Owners switch the robot on with this button in its forehead. Datum: the inner face of the shell's ABS wall, on the button's axis; z outward, directions as seen from the front.

- The wall is 2.2 mm thick, with a 12.6 mm hole in a rim dished 0.7 mm deep. The button should end flush with the wall.
- The switch's tip is at z = -1.5. It takes 3.4 N and moves 0.25 mm. Its circuit board is at z = -6.5.
- Two ribs inside the wall form a corner for locating: one 24.8 mm to the left, one 6.3 above the axis.
- Keep clear: a reset hole 19 mm to the left at the same height, and a light guide from 22 mm to the left onward, which reaches 3 mm above the axis.

It must not rattle or fall out. Yearly need: 30,000.

One ABS moulding does the work of cap, spring and holder, and bonds to the ABS wall.

The cap is flush and 12.1 mm across at its face. Its draft widens it to 12.2 at the wall's inside, where it is still 0.2 clear of the hole all round. Behind it a 14.2 mm flange can't pass the hole, so the button stays in even if the bond lets go. The cap is hollow, with a 1.6 mm face. A 2.6 mm plunger ends at z = -1.2, 0.3 short of the switch, so that tolerances don't hold the switch down.

The arm is 2.4 × 1 mm and runs left to a root block bonded into the ribs' corner. It lies 3.8 to 6.2 above the axis, over the reset hole and the light guide. Over 21.7 mm, the full stroke of 0.55 strains it by 1.5 × 1 × 0.55 / 21.7² = 0.2%, and it adds less than 0.1 N. The finger therefore feels only the switch.

CAD program (build123d, mm):

```python
"""Power button. A flush cap on a springy arm; z = 0 is the inside of the shell's wall."""

import math
from build123d import *

DRAFT = 1
WALL = 2.2
BUTTON = (-19.3, 84)
BUTTON_D = 12.2
BUTTON_ARM_Z, BUTTON_ROOT_X, BUTTON_PLUNGER = (87.8, 90.2), (-44, -41), 1.2


def outline(points, r=0.0):
    face = Face(Wire.make_polygon(points))
    return face.fillet_2d(r, face.vertices()) if r else face


def rect(u0, u1, v0, v1, r=0.0):
    (u0, u1), (v0, v1) = sorted((u0, u1)), sorted((v0, v1))
    return outline([(u0, v0), (u1, v0), (u1, v1), (u0, v1)], r)


def along(axis, start, end, solid):
    """Lays a solid that stands on z = 0 along an axis: its sketch is (y, z) for x, (x, z) for y and (x, y) for z."""
    plane, way = {"x": (Plane.YZ, 1), "y": (Plane.XZ, -1), "z": (Plane.XY, 1)}[axis]
    return plane.location * Pos(0, 0, start * way) * (solid if (end - start) * way > 0 else solid.mirror(Plane.XY))


def prism(face, axis, start, end, draft=0.0):
    """A sketch extruded from start to end; with draft it narrows toward the end."""
    face, reach = face if face.normal_at().Z > 0 else -face, Vector(0, 0, abs(end - start))
    return along(axis, start, end, Solid.extrude_taper(face, reach, draft) if draft else Solid.extrude(face, reach))


def rod(at, d, axis, start, end, draft=0.0):
    """A round of diameter d at start, which widens toward the end by its draft."""
    length, base = abs(end - start), Plane((*at, 0))
    grown = d / 2 + length * math.tan(math.radians(draft))
    return along(axis, start, end, Solid.make_cone(d / 2, grown, length, base) if draft else Solid.make_cylinder(d / 2, length, base))


def pad(*solids):
    add(list(solids))


def pocket(*solids):
    add(list(solids), mode=Mode.SUBTRACT)


(x0, x1), (v0, v1) = (x - BUTTON[0] for x in BUTTON_ROOT_X), (z - BUTTON[1] for z in BUTTON_ARM_Z)
with BuildPart() as button:
    pad(rod((0, 0), BUTTON_D - 0.1, "z", WALL, -0.2, DRAFT))
    fillet(button.edges().sort_by(Axis.Z)[-1], 0.6)
    pad(rod((0, 0), BUTTON_D + 2, "z", -0.1, -1.1), prism(rect(x1, -2, v0, v1), "z", -0.1, -1.1), prism(rect(x0, x1, v0, v1), "z", 0, -2.8))
    pocket(rod((0, 0), BUTTON_D - 3, "z", 0.6, -2, DRAFT))
    pad(rod((0, 0), 2.6, "z", -BUTTON_PLUNGER, 0.7, DRAFT))

result = button.part
```
